Four of these clamp each heatsink to a server, so we need 200,000 a year. Heights count from the part's seat, a steel washer of 10 mm with a 5.3 mm bore.

An M4 stud comes up through the washer and ends 6.2 mm above the seat when tight. Its spring pulls with 300 N. A T30 driver (ISO 10664 size 30) tightens from above to 0.904 N·m, and all of that may turn into pull in the thread.

The part lives in a plastic cage with a 10.3 mm bore. A lip with an 8.9 mm hole has its underside 6.1 mm above the seat. The part must turn freely, shift 0.25 mm to each side, and rise at least 4.2 mm when the sink is set on the studs, but never leave the cage. A latch swings over it, so it may be 15.5 mm tall at most. The air is dry and up to 60 °C.

This is a long flanged nut with its drive in the top. PPS-GF40 is stiff and resists creep at 60 °C, and at this volume a mould forms flange, body and recess in one shot. The thread is drilled and tapped afterwards, which saves an unscrewing core.

The 9.8 mm flange is 1.2 mm thick, so it rises 4.9 mm before it meets the lip. The 8.4 mm body passes the lip with 0.25 mm around it and tapers by 0.6° for the mould.

The thread is 8 mm deep, with a 4.6 mm countersink to lead the stud in. Pull at full torque is 0.904 / (0.2 × 0.004) = 1,130 N. Over the 5.9 mm engaged, shear is 1,130 / (π × 4 × 5.9 × 0.8) = 19 MPa.

The recess is 3.6 mm deep, 0.1 mm larger than the T30 sizes, with a tapered lead-in. Its lobes bear 904 / (6 × 2.46 × 2.9 × 0.775) = 27 MPa. The total height is 15 mm.

The part in OpenSCAD (millimetres):

```openscad
// Nut.

$fn = 96;

NUT_D = 8.4;
NUT_H = 15;
FLANGE_D = 9.8;
FLANGE_H = 1.2;
NUT_DRAFT = 0.6;

// for the M4 stud; tapped in place of an unscrewing core
THREAD = 4;
THREAD_PITCH = 0.7;
THREAD_L = 8;
THREAD_MOUTH = 4.6;

// ISO 10664 size 30 (5.6 and 4.05), with 0.1 of play
TORX_A = 5.7;
TORX_B = 4.15;
TORX_R = 1.2;
TORX_DEPTH = 3.6;
TORX_LEAD = 0.7;

DRAFT = 1;
eps = 0.01;

top_r = NUT_D / 2 - (NUT_H - FLANGE_H) * tan(NUT_DRAFT);

function unit(v) = v / norm(v);

// Arc of radius r that rounds the corner p between its neighbours a and b
function fillet(a, p, b, r, n = 16) =
    let (
        u = unit(a - p),
        v = unit(b - p),
        half = acos(u * v) / 2,
        c = p + unit(u + v) * r / sin(half),
        d = p + u * r / tan(half) - c,
        start = atan2(d.y, d.x),
        sweep = sign(cross(-u, v)) * (180 - 2 * half)
    )
    [for (i = [0:n]) c + r * [cos(start + sweep * i / n), sin(start + sweep * i / n)]];

module profile() {
    flange_top = [FLANGE_D / 2 - FLANGE_H * tan(DRAFT), FLANGE_H];
    foot = [NUT_D / 2, FLANGE_H];
    top = [top_r, NUT_H];
    lead = [TORX_A / 2 + TORX_LEAD / 2, NUT_H];

    polygon([
        [0, 0],
        [FLANGE_D / 2, 0],
        flange_top,
        each fillet(flange_top, foot, top, 0.2),
        each fillet(foot, top, lead, 0.3),
        lead,
        [TORX_B / 2, NUT_H - TORX_LEAD],
        [0, NUT_H - 2 * TORX_LEAD]  // inside the recess
    ]);
}

module nut() {
    rotate_extrude() profile();
}

module recess() {
    offset(r = 0.3) offset(delta = -0.3)
        difference() {
            circle(d = TORX_A);
            for (a = [0:60:300])
                rotate(a) translate([TORX_B / 2 + TORX_R, 0]) circle(r = TORX_R);
        }
}

module torx() {
    translate([0, 0, NUT_H - TORX_DEPTH])
        linear_extrude(TORX_DEPTH) recess();
}

difference() {
    nut();
    torx();

    // thread with its 90 degree mouth
    translate([0, 0, -eps]) {
        cylinder(h = THREAD_L + eps, d = THREAD);
        cylinder(h = THREAD_MOUTH / 2 + eps, r1 = THREAD_MOUTH / 2 + eps, r2 = 0);
    }

    // core hole, through to the recess
    translate([0, 0, -eps])
        cylinder(h = NUT_H + eps, d = THREAD - THREAD_PITCH);
}
```
